Two cameras and a circuit board sit inside a sealed aluminium ball. This part holds them in line with the windows and passes their heat, up to 6 W, into the ball.

Origin: the ball's centre; the cameras look along −y, z is up.

- Ball: two machined seats at y = −17, x = ±32.4 to ±40.5, facing forward. Each has an M4 thread at x = ±36, z = 23 and a 3 mm dowel at z = 13.
- Behind the seats keep within x = ±31; in front of them within ±40.5. Each seat's inner edge is where the milling meets a 5 mm round of the sand casting, so it can shift by a few tenths.
- Zoom camera, below: 50 mm wide, top at z = 24, with four M3 bosses up to z = 26 at x = ±19, y = 14 and 36. A soft heat pad, 2.5 mm thick when free, goes on its top.
- Thermal camera, above: its base is at z = 29, with M3 threads at x = ±8, y = −10.
- Board above, on the zoom camera's screw pattern.
- 60 a year.

Heat and alignment both pass through two small seats, so the part is one piece of aluminium 6061, milled from a block with no joint in the way.

It is an upturned channel. A 3 mm bridge fills the space between z = 26 and 29, so the zoom camera's bosses bear below it and the thermal camera stands on top. The pad is squeezed from 2.5 to 2 mm. Side walls of 2.5 mm reach down beside the zoom camera, stay within x = ±28, and carry heat forward.

The channel's section is about 258 mm². Even if all 6 W flowed 30 mm along it, the drop would be about 4 K.

Two lugs, 7 mm thick, lie on the ball's seats. The 4.2 mm radius between each lug and its side wall runs out to x = ±32.2. That breaks the limit of ±31 and stops only 0.2 mm short of the seat, whose cast edge can shift by more, and the lug would then ride on its radius. The radius must come down to 2.5 mm, which ends at x = ±30.5. One dowel enters a round hole and the other a slot, so the spacing of the pins can't strain it. The thermal camera's screws are countersunk from below, flush under the pad. The zoom camera's four screws also hold the board.

CAD program (CadQuery, mm):

```python
"""Cradle."""

import cadquery as cq

CLEAR = {3: 3.4, 4: 4.5, 5: 5.5, 6: 6.6, 8: 9, 10: 11, 12: 13.5, 16: 17}
SUNK_D = {3: 6.8, 6: 13.6}  # countersinks
PIN_SLIP, PIN_FLOAT = 0.02, 0.5  # of two dowels the second enters a slot: its play across, and its room each way along
CRADLE_W, CRADLE_Z, CRADLE_LOW, CRADLE_YS, CRADLE_WALL, CRADLE_BRIDGE = 28, 29, 8, (-24, 44), 2.5, 3
LUG_W = 40
LUG_Y = -17
LUG_X = 36
LUG_SCREW_Z = 23
LUG_DOWEL_Z = 13
ZOOM_SCREWS, THERMAL_SCREWS = [(x, y) for x in (-19, 19) for y in (14, 36)], [(-8, -10), (8, -10)]


def mirrored(half):
    """The corners of an outline that is symmetric about x = 0, from those of its right half."""
    return half + [(-x, y) for x, y in half[::-1]]


LUG_SCREWS, LUG_DOWELS = ([(x * LUG_X, z) for x in (-1, 1)] for z in (LUG_SCREW_Z, LUG_DOWEL_Z))

front, rear = CRADLE_YS
front_face = cq.Workplane("XZ", origin=(0, front, 0))
top = cq.Workplane("XY", origin=(0, 0, CRADLE_Z))
under_bridge = cq.Workplane("XY", origin=(0, 0, CRADLE_Z - CRADLE_BRIDGE))
# looks down, so its y axis runs along -Y
under_bridge_down = cq.Workplane(cq.Plane((0, 0, CRADLE_Z - CRADLE_BRIDGE), (1, 0, 0), (0, 0, -1)))

cradle = (
    cq.Workplane("XY", origin=(0, 0, CRADLE_LOW))
    .polyline(mirrored([(LUG_W, front), (LUG_W, LUG_Y), (CRADLE_W, LUG_Y), (CRADLE_W, rear)]))
    .close()
    .extrude(CRADLE_Z - CRADLE_LOW)
    .edges("|Z")
    .edges(cq.selectors.BoxSelector((-CRADLE_W - 1, LUG_Y - 1, CRADLE_LOW), (CRADLE_W + 1, LUG_Y + 1, CRADLE_Z)))
    .fillet(4.2)
)
cradle = (
    cradle.copyWorkplane(under_bridge)
    .rect(2 * (CRADLE_W - CRADLE_WALL), 3 * rear)
    .cutBlind(-(CRADLE_Z - CRADLE_LOW))
)

cradle = cradle.copyWorkplane(front_face).pushPoints(LUG_SCREWS).hole(CLEAR[4], LUG_Y - front)
cradle = cradle.copyWorkplane(front_face).pushPoints(LUG_DOWELS[:1]).hole(3, LUG_Y - front)  # H7
# The slot points at the first dowel's round hole: it clocks the piece, whatever the distance between the two pins.
cradle = (
    cradle.copyWorkplane(front_face)
    .pushPoints(LUG_DOWELS[1:])
    .slot2D(2 * PIN_FLOAT + 3 + PIN_SLIP, 3 + PIN_SLIP)
    .cutBlind(-(LUG_Y - front))
)

cradle = cradle.copyWorkplane(top).pushPoints(ZOOM_SCREWS).hole(CLEAR[3], CRADLE_BRIDGE)
cradle = (
    cradle.copyWorkplane(under_bridge_down)
    .pushPoints([(x, -y) for x, y in THERMAL_SCREWS])
    .cskHole(CLEAR[3], SUNK_D[3], 90, CRADLE_BRIDGE)
)

result = cradle
```
